- Job: keeps the underside of a mains power board from reaching the earthed steel floor below it.
- Datum: front left corner of the board's main area, which is 160 (x) by 120 mm (y).
- The floor lies 5.0 mm below the board. Lead ends hang down 1.2 mm and the heat sinks' screw heads 2.9 mm.
- Conductors on the mains side need 2.5 mm of air to earthed metal, or solid insulation between.
- Five standoffs, 5.4 mm across, rise from the floor at (5, 5), (5, 115), (155, 5), (116, 114) and (104, 27).
- The floor is free from x −5 to 165 and from y −10 to 125.
- No mechanical load. The air around it may reach 60 °C, and it must not feed a fire.
- One per module, 4,000 a year.

The screw heads end 2.1 mm above the floor, short of the 2.5 mm needed in air, so a solid sheet has to lie between. Flame-retardant polycarbonate, 0.5 mm thick, stands the warmth and still leaves 1.6 mm under the heads. It is self-adhesive and sticks to the floor, so it needs no fasteners.

The sheet is 164 × 124 and laps the board's main area by 2 mm all round, which covers leads near the edge and stays inside the free floor. Five holes of 6 mm pass the standoffs with 0.3 mm to spare, so the sheet drops over them and they locate it.

A steel-rule die cuts it in one stroke. The narrowest web, between a corner hole and the edge, is 4 mm, and the corners are rounded at R2.

The part in OpenSCAD (millimetres):

```openscad
// Insulator.

$fn = 96;

BOARD_R = 2;
POWER_W = 160;
POWER_D = 120;
POWER_HOLES = [[5, 5], [5, 115], [155, 5], [116, 114], [104, 27]];
INSULATOR_T = 0.5;
INSULATOR_LAP = 2;
INSULATOR_HOLE = 6;

module sheet() {
    translate([POWER_W / 2, POWER_D / 2])
        offset(r = BOARD_R)
            offset(delta = -BOARD_R)
                square([POWER_W + 2 * INSULATOR_LAP, POWER_D + 2 * INSULATOR_LAP], center = true);
}

module holes() {
    for (p = POWER_HOLES)
        translate(p)
            circle(d = INSULATOR_HOLE);
}

linear_extrude(height = INSULATOR_T)
    difference() {
        sheet();
        holes();
    }
```
